- Transmits the pull and push of a small air cylinder to a sliding gripper jaw.
- Datum: the jaw's top face (z = 0) and its centre line (y = 0); the jaw slides along x.
- Jaw: two M6 threads in the top face, on one line across the slide, at y = 4 and y = -12.
- Cylinder rod: M10 x 1.25, along x, at y = 20 and z = 32.5. A thin nut locks it, and its position must be adjustable by screwing.
- Force: up to 300 N pulling the jaw in and 350 N pushing it out, once or twice in each lift.
- A steel channel lies 57 mm above the jaw's top. It is bolted on after the jaws and their cylinders are assembled.
- Indoors; 120 a year.

The rod runs 32.5 mm above the jaw and 20 mm off its centre, so this part is a post with a cross thread. A block sawn from S235 bar does it with three holes and no milling.

It is 20 mm along the slide, 50 mm across and 45 mm high. The M10 x 1.25 thread runs through the full 20 mm, two diameters, which leaves room to adjust the rod before the nut locks it. Above the thread 7.5 mm of steel remains, and 6 mm beside it. The channel overhead stays 12 mm away, and 6 mm from the heads of the screws, which must go in before it.

At 350 N the tilting moment is 350 x 0.0325 = 11.4 N m. Over the 10 mm from the screws to the block's edge that is about 1.1 kN, shared by two M6 screws. The rod also acts 24 mm to the side of the screws' middle, which twists the block with 350 x 0.024 = 8.4 N m. Across the nearer screw that makes 350 / 2 + 8.4 / 0.016 = 700 N, which friction must hold. At a friction of 0.15 this takes 4.7 kN of clamping; an M6 tightened to 10 N m gives about 9 kN. They pass down through 6.6 mm holes over the block's full height. The nearer one misses the rod's thread by 7.7 mm. Zinc plating finishes it.

The part in CadQuery (millimetres):

```python
"""Jaw lug."""

import cadquery as cq

CLEAR = {4: 4.5, 5: 5.5, 6: 6.6, 8: 9, 10: 11, 12: 13.5, 16: 17.5, 20: 24}
GUIDE_Z = -80
CARRIAGE = (150, 140, 35)
RAM_ROD = 10
RAM_Y = 20
RAM_Z = -30
JAW_LUG = (20, 50, 45)
JAW_LUG_SCREW = 16

LUG_SCREWS = [(0, RAM_Y - JAW_LUG_SCREW), (0, RAM_Y - 2 * JAW_LUG_SCREW)]
LUG_RAM_Z = RAM_Z - GUIDE_Z - CARRIAGE[2] / 2

result = (
    cq.Workplane("XY", origin=(0, RAM_Y - JAW_LUG_SCREW + 2, 0))
    .box(*JAW_LUG, centered=(True, True, False))
    .faces(">Z")
    .workplane(origin=(0, 0, 0))
    .pushPoints(LUG_SCREWS)
    .hole(CLEAR[6])
    .faces(">X")
    .workplane(origin=(0, RAM_Y, LUG_RAM_Z))
    .hole(RAM_ROD)
)
```
